Each of a drone's two leg bows is held by two saddles under a thin sheet floor, which can't take their load alone. Design the stiffener that lies on the floor over a bow and leads that load to the frame.

Datum: the floor's top, midway between the saddles; x runs along the bow, y outward from the body's axis, which lies at y = -70.

1. Saddles: two M4 screws each, at (±66, ±11.5). In a landing each saddle pushes up with 120 N.
2. At both ends stand the floor's upright flanges, with inner faces 109.1 mm from the body's axis and normals at 30° to x. The frame's underside is 34.4 above the floor.
3. Nuts of belly fittings begin at y = 18. Within 50 mm of the middle, a deck lies 30 above the floor. Plugs and leads to the arms cross over the beam from 11.7 above the floor upward, within 50 mm of the middle at its inner edge and 45 at its outer.
4. 400 a year, as light as possible.

The load enters close to the ends and has to climb 34 mm to the frame. A channel folded from 1.2 mm 5052-H32 does both jobs: its web spreads the saddles' push, and its two walls stand on edge and are welded to the floor's flanges.

The channel is 35 mm wide, inside the fittings' nuts. Since the flanges stand at 30°, the walls differ: the outer is 151 mm long and the inner 190, each ending 0.1 mm short of its flange for the weld. At the ends they rise the full 34.4 mm. The saddles lie only 9 to 29 mm from those ends, so the bending between them is small, and there the walls drop to 10 mm, which clears the arms' plugs by 1.7.

A 96 x 17.5 mm slot lightens the web between the saddles. Corners are cut back 2 mm where the bends would meet the flanges.

The part in FreeCAD (millimetres):

```python
"""Gear beam. It lies in the floor over a bow, with y outward, and leads the saddles' loads up to the frame."""

import math
import FreeCAD as App
import Part
from FreeCAD import Vector

ARMS = 6
M4_CLEAR = 4.5
BOND = 0.1  # glue line
HULL_WALL = 0.8
BELLY = (56, 66)  # width and height of the lower skin's ellipse
BELLY_Z = -BELLY[1]
FRAME_R = 135
FRAME_BOX = (50, 60)
FRAME_IN, FRAME_TOP = FRAME_R - FRAME_BOX[0] / 2, FRAME_BOX[1] / 2
BAY_SIN, BAY_COS = math.sin(math.pi / ARMS), math.cos(math.pi / ARMS)
WELD_PLAY = 0.1
FLOOR_T = 0.8
FLOOR_R = FRAME_IN - BOND
FLOOR_Z = BELLY_Z + HULL_WALL
FLOOR_TOP = FLOOR_Z + FLOOR_T
BOW_Y = 70
SADDLE_X = 66
SADDLE = (12, 35, 7.5)
SADDLE_PITCH = 23
BEAM_T, BEAM_H, BEAM_SLOPE, BEAM_RELIEF = 1.2, 10, (30, 3), 2  # a channel over each bow, as wide as its saddles, whose walls rise to the frame


def grid(dx, dy):
    return [(sx * dx / 2, sy * dy / 2) for sx, sy in ((1, 1), (-1, 1), (-1, -1), (1, -1))]


def polygon(points):
    return Part.Face(Part.makePolygon(points + points[:1]))


def upstand(outline, y, t):
    """A wall along x, bent up from a sheet on z = 0 at a radius of one thickness. Its outer face is at y, and its outline begins where the bend ends."""
    x0, x1 = outline[-1][0], outline[0][0]
    y0 = y - 2 * t
    strip = polygon([Vector(x0, y0, 0), Vector(x0, y0, t), Vector(x1, y0, t), Vector(x1, y0, 0)])
    bend = strip.revolve(Vector(0, y0, 2 * t), Vector(1, 0, 0), 90)
    wall = polygon([Vector(x, y, z) for x, z in outline]).extrude(Vector(0, -t, 0))
    return bend.fuse(wall)


BEAM_HOLES = grid(2 * SADDLE_X, SADDLE_PITCH)


def beam_end(side):
    """Where the gear beam's outer (side 1) or inner (-1) wall meets the floor's flange."""
    y = BOW_Y + side * SADDLE[1] / 2 + (BEAM_T if side < 0 else 0)
    return (FLOOR_R - FLOOR_T - WELD_PLAY - y * BAY_SIN) / BAY_COS


def beam_web():
    edge = [(beam_end(side) - BEAM_RELIEF, side * (SADDLE[1] / 2 - 2 * BEAM_T)) for side in (-1, 1)]
    web = polygon([Vector(x, y, 0) for x, y in edge + [(-x, y) for x, y in edge[::-1]]])
    r = SADDLE[1] / 4
    x = (2 * SADDLE_X - 3 * SADDLE[0]) / 2 - r
    slot = Part.Wire([
        Part.LineSegment(Vector(-x, -r, 0), Vector(x, -r, 0)).toShape(),
        Part.Arc(Vector(x, -r, 0), Vector(x + r, 0, 0), Vector(x, r, 0)).toShape(),
        Part.LineSegment(Vector(x, r, 0), Vector(-x, r, 0)).toShape(),
        Part.Arc(Vector(-x, r, 0), Vector(-x - r, 0, 0), Vector(-x, -r, 0)).toShape(),
    ])
    return web.cut(Part.Face(slot)).Faces[0]


def beam_wall(side):
    end, foot, top = beam_end(side), 2 * BEAM_T, -FRAME_TOP - FLOOR_TOP
    edge = [(end - BEAM_RELIEF, foot), (end, foot + BEAM_RELIEF), (end, top), (end - BEAM_SLOPE[1], top), (end - BEAM_SLOPE[0], BEAM_H)]
    return edge + [(-x, y) for x, y in edge[::-1]]


beam = beam_web().extrude(Vector(0, 0, BEAM_T))
for side, turn in ((1, 0), (-1, 180)):
    wall = upstand(beam_wall(side), SADDLE[1] / 2, BEAM_T)
    beam = beam.fuse(wall.rotated(Vector(0, 0, 0), Vector(0, 0, 1), turn))
beam = beam.removeSplitter()
for x, y in BEAM_HOLES:
    beam = beam.cut(Part.makeCylinder(M4_CLEAR / 2, 3 * BEAM_T, Vector(x, y, -BEAM_T)))

result = beam
Part.show(result)
```
